We need the moving member of a desk lamp's ball head: a ball below, a camera thread above. Measure from the ball's centre along the stud.

The housing is 26 mm across. Its spherical lip, made for a 16 mm ball, holds it from above; the opening is 13.9 mm across and its edge lies at 4.5. The stud must tilt at least 35° every way. It must also lie down at a right angle in a side slot 6.2 mm wide that runs out through the wall, 13 mm from the centre.

A threaded disc 7 mm thick runs on the stud with its lower face at 14.5. The lamp sits on the disc and needs 5.5 mm of 1/4-20 UNC thread. With the lamp tilted and a phone in it, the stud sees 0.8 N·m of bending. Yearly need: 200,000.

The 1/4-20 thread is 6.35 mm across and would not enter the 6.2 mm slot, so the stud needs a thinner neck between ball and thread.

I make the neck 4.5 mm. The housing's edge is 8.3 mm from the ball's centre, and a neck this thin reaches it at about 40° of tilt. In bending it carries 0.8 N·m over 8.95 mm³, or 90 MPa, which is modest for headed low-carbon steel. Radii of 1 mm blend it into ball and thread.

The thread starts at 13.5, just outside the housing when the stud lies in its slot. It ends at 27, which covers the disc and 5.5 mm in the lamp.

At this volume the part is cold headed from C10C wire, which wastes little steel on a 16 mm ball. The thread is rolled, only the neck is turned, and the whole is nickel plated.

CAD program (CadQuery, mm):

```python
"""Ball stud."""

from math import sqrt
import cadquery as cq

MOUNT_D = 6.35
MOUNT_LEN = 5.5
INSERT_LEN = 7
BALL_D = 16
STEM_D = 4.5
STEM_BLEND = 1
DISC_Z = 14.5


def on_ball(d, z):
    """The point (r, z) on a ball's outline."""
    return sqrt(d * d / 4 - z * z), z


STUD_TOP = DISC_Z + INSERT_LEN + MOUNT_LEN
STEM_FROM, STEM_TO = sqrt((BALL_D / 2 + STEM_BLEND) ** 2 - (STEM_D / 2 + STEM_BLEND) ** 2), DISC_Z - 2
STUD_THREAD = STEM_TO + sqrt(STEM_BLEND**2 - (STEM_D / 2 + STEM_BLEND - MOUNT_D / 2) ** 2)

r = BALL_D / 2

result = (
    cq.Workplane("XZ")
    .moveTo(0, -r)
    .radiusArc(on_ball(BALL_D, STEM_FROM * r / (r + STEM_BLEND)), -r)
    .radiusArc((STEM_D / 2, STEM_FROM), STEM_BLEND)
    .lineTo(STEM_D / 2, STEM_TO)
    .radiusArc((MOUNT_D / 2, STUD_THREAD), STEM_BLEND)
    .lineTo(MOUNT_D / 2, STUD_TOP)
    .lineTo(0, STUD_TOP)
    .close()
    .revolve(360, (0, 0, 0), (0, 1, 0))
)
```
